Design the closing element of a quarter-turn valve for drinking water at up to 80 °C and 41 bar. It turns between two PTFE rings and must shut off flow from either side. Measure from its own centre.

- Seat rings: one each side along the pipe, 15 mm bore, 20 mm outside, front faces 8.2 mm and back faces 11.5 mm from the centre. Their faces will be cut to suit this part.
- Chamber: 25 mm diameter.
- Stem: comes from above and ends in a tang 5.5 mm thick and 9.95 mm long with rounded ends, its tip 8.45 mm above the centre. With the valve shut the tang lies along the pipe.
- When shut, pressure must be able to shift this part at least 0.5 mm along the pipe, into the downstream ring.
- Open passage: at least 14.5 mm.
- Torque from the stem: up to 8 N m.
- It must not shave the rings as it turns.

Yearly need: 60,000.

The passage is 15 mm, to match the seat rings. That sets the sphere: at 24.5 mm, with the port lips rounded to R0.5 to spare the PTFE, the shut ball still covers about 2 mm of each ring's face. At 22 mm the rounded lips would lie inside the ring's bore and leave a gap beside the port. The 25 mm chamber leaves 0.25 mm all round.

The tang drives a slot 5.6 mm wide and 14.6 mm long, at right angles to the port. It lets the ball move about 0.9 mm each way along the pipe when shut. The slot's ends are closed and stay clear of the seat faces. Its floor, 8.3 mm above the centre, leaves 0.8 mm of metal over the port and 0.15 mm under the tang.

It is turned from lead-free brass C46500 bar, bored and slotted, then polished and chrome plated for a smooth, hard face against the PTFE.

CAD program (OpenSCAD, mm):

```openscad
// Ball.

$fn = 96;

PORT = 15; // full port
BALL_D = 24.5;
LIP_R = 0.5; // the lips of the port are rounded, so that they don't shave the seats
SLOT_W = 5.6;
SLOT_L = 14.6; // closed at its ends, which keeps it off the seats
SLOT_FLOOR = 8.3;

// centre of the lip's rounding, and the angle at which it runs into the ball
lip_y = PORT / 2 + LIP_R;
lip_x = sqrt(pow(BALL_D / 2 - LIP_R, 2) - pow(lip_y, 2));
lip_a = atan2(lip_y, lip_x);

// points of an arc from angle a0 to a1, in n steps
function arc(c, r, a0, a1, n) = [
    for (i = [0 : n])
        let (a = a0 + (a1 - a0) * i / n)
        c + r * [sin(a), cos(a)]
];

module ball() {
    lip = arc([lip_y, lip_x], LIP_R, -90, lip_a, 24);
    crown = arc([0, 0], BALL_D / 2, lip_a, 180 - lip_a, 48);

    rotate([0, 90, 0])
        rotate_extrude()
            polygon(concat(
                lip,
                [for (i = [1 : len(crown) - 2]) crown[i]],
                [for (i = [len(lip) - 1 : -1 : 0]) [lip[i][0], -lip[i][1]]]
            ));
}

// the slot lies along the pipe when shut, so the ball can float
module slot() {
    translate([0, 0, SLOT_FLOOR])
        linear_extrude(BALL_D / 2)
            hull()
                for (s = [-1, 1])
                    translate([0, s * (SLOT_L - SLOT_W) / 2])
                        circle(d = SLOT_W);
}

difference() {
    ball();
    slot();
}
```
